Upper plate of a classroom robot car, 5,000 a year. Datum: plate centre, x right, y forward, in mm.
- Rests on four posts at (±51, ±104.5), with an M3 screw into each from above.
- Tyres stand beside it wherever |x| exceeds 54.2 and |y| is 27.5 to 94.5.
- Four 1.5 mm leads a side rise through it at x = ±50, within 5 of y = 0.
- Boards and a 92 x 44 battery box are taped on between the wheels. Three sensors stand on 24 x 13 pads at (0, 129) and (±44, 121), the outer two turned out 20°.
- The lower plate is the same cut, but with its four inboard tab openings widened inward to x = ±21.1, for lock nuts. There, upright tabs 13 wide and 2.7 to 3.3 thick pass through at y = ±40.5, inboard of x = ±29.1 and outboard of x = ±47.9.
- Pupils bolt on M3 extras.
- A 20 N push at the centre must not crack it.

Two plates alike but for four openings, full of slots and with no thickness to shape, suit laser-cut 3 mm acrylic sheet, which needs no tool.

The tyres set the outline. The waist is 101 mm wide, 3.7 mm clear of each tyre. Beyond the wheels the plate widens to about 151 mm, and the nose is a 150 mm arc, so the turned-out sensors follow its edge. Tabs between the wheels carry the lead slots, 4 x 15 mm.

The openings for the upright tabs are 3.6 x 13.3 mm, 0.3 mm over the thickest sheet. The outer ones break through the waist's edge as notches. In the lower plate the inner ones are 8.15 mm wide, with room for the nuts.

A 20 N push halfway between posts 209 mm apart bends the plate by 20 x 209 / 4 = 1,045 N mm. Even on 90 mm of net width that is 1,045 / 135 = 8 MPa, well within acrylic's strength.

Forty-seven spare 3.4 mm holes take the extras.

The model, in CadQuery:

```python
"""Upper deck."""

import math
import cadquery as cq

SHEET, SHEET_SCATTER = 3, 0.3  # extruded acrylic of decks and motor plates, ISO 7823-2
AXLE_Y = 61
GEARBOX_X = 38.5  # middle plane of each gearbox
POST_X = 51
POST_Y = 104.5
M3_CLEAR = 3.2
DECK_END, NOSE_R, NOSE_X = 135, 150, 45
WING_X, WING_Y, WAIST_X = 76.5, 100, 50.5
TAB_X, TAB_Y, DECK_CORNER_R = 74, 18, 1.5
SLOT_W, END_SLOT_L, END_SLOT_Y = 4.5, 67, 123.5
WING_SLOT_AT, WING_SLOT_L, WING_SLOT_ANGLE = (51.5, 115), 33.5, 30
PORT_D, PORT_Y = 21, 104
WINDOW, WINDOW_X, WINDOW_Y, WINDOW_PITCH = (4.5, 9), 17, 100, 8
REAR_WINDOWS, FRONT_WINDOWS = 3, 4
CROSS_X, CROSS_LONG, CROSS_SHORT, CROSS_W = 22.5, 22, 15, 7  # room for optional encoder discs
LEAD_SLOT, LEAD_SLOT_X = (4, 15), 50
MIDDLE_WINDOWS = [(21.5, 0), (15.5, 20)]
SPARE_D = 3.4  # spare M3 holes for add-ons
SPARE_BOTH_ENDS = [(7, 131), (47.5, 123.5), (59.5, 116.5), (69, 7.5), (46, 14), (43, 61), (11, 62), (0, 62), (0, 5.5)]
SPARE_SINGLE = [(56.5, 0), (45.5, -95), (45.5, -89.5), (0, -82), (45, 92), (5, 89), (5, 43), (0, 38), (0, 30)]
PLATE_W = 13
PLATE_PLAY = 0.3
CASE_HALF = 9.4
BOLT_X = -20.5


def both_sides(points):
    return sorted({(side * x, y) for x, y in points for side in (1, -1)})


def both_ends(points):
    return sorted({(x, end * y) for x, y in both_sides(points) for end in (1, -1)})


nose = (NOSE_X, DECK_END - NOSE_R + math.sqrt(NOSE_R ** 2 - NOSE_X ** 2))
plate_y, plate_x = AXLE_Y + BOLT_X, CASE_HALF + (SHEET + SHEET_SCATTER) / 2

# one wing with the whole bow, mirrored to the other side and the other end
deck = (
    cq.Workplane("XY")
    .moveTo(-nose[0], nose[1])
    .threePointArc((0, DECK_END), nose)
    .tangentArcPoint((WING_X, WING_Y), relative=False)
    .lineTo(-NOSE_X, WING_Y)
    .close()
    .extrude(SHEET)
    .mirror("YZ", union=True)
    .mirror("XZ", union=True)
    .union(cq.Workplane("XY").rect(2 * WAIST_X, 2 * WING_Y).extrude(SHEET))
    .union(cq.Workplane("XY").rect(2 * TAB_X, 2 * TAB_Y).extrude(SHEET))
)
deck = deck.edges("|Z").filter(lambda e: abs(e.Center().x) > NOSE_X + 1).fillet(DECK_CORNER_R)

# slots and edge notches for the motor plates
deck = (
    deck.pushPoints(both_ends([(GEARBOX_X - plate_x, plate_y), (GEARBOX_X + plate_x, plate_y)]))
    .rect(SHEET + SHEET_SCATTER + PLATE_PLAY, PLATE_W + PLATE_PLAY)
    .cutBlind(SHEET)
)

deck = deck.pushPoints(both_ends([(0, END_SLOT_Y)])).slot2D(END_SLOT_L, SLOT_W).cutBlind(SHEET)
for x, y in both_ends([WING_SLOT_AT]):
    deck = (
        deck.pushPoints([(x, y)])
        .slot2D(WING_SLOT_L, SLOT_W, -math.copysign(WING_SLOT_ANGLE, x * y))
        .cutBlind(SHEET)
    )

windows = [(WINDOW_X + k * WINDOW_PITCH, end * WINDOW_Y) for end, count in ((-1, REAR_WINDOWS), (1, FRONT_WINDOWS)) for k in range(count)]
deck = (
    deck.pushPoints(both_ends([(0, PORT_Y)])).circle(PORT_D / 2).cutBlind(SHEET)
    .pushPoints(both_sides(windows + MIDDLE_WINDOWS)).rect(*WINDOW).cutBlind(SHEET)
    .pushPoints(both_ends([(CROSS_X, AXLE_Y)])).rect(CROSS_W, CROSS_LONG).cutBlind(SHEET)
    .pushPoints(both_ends([(CROSS_X, AXLE_Y)])).rect(CROSS_SHORT, CROSS_W).cutBlind(SHEET)
    .pushPoints(both_sides([(LEAD_SLOT_X, 0)])).rect(*LEAD_SLOT).cutBlind(SHEET)
    .pushPoints(both_ends([(POST_X, POST_Y)])).circle(M3_CLEAR / 2).cutBlind(SHEET)
    .pushPoints(both_ends(SPARE_BOTH_ENDS) + both_sides(SPARE_SINGLE)).circle(SPARE_D / 2).cutBlind(SHEET)
)

result = deck
```
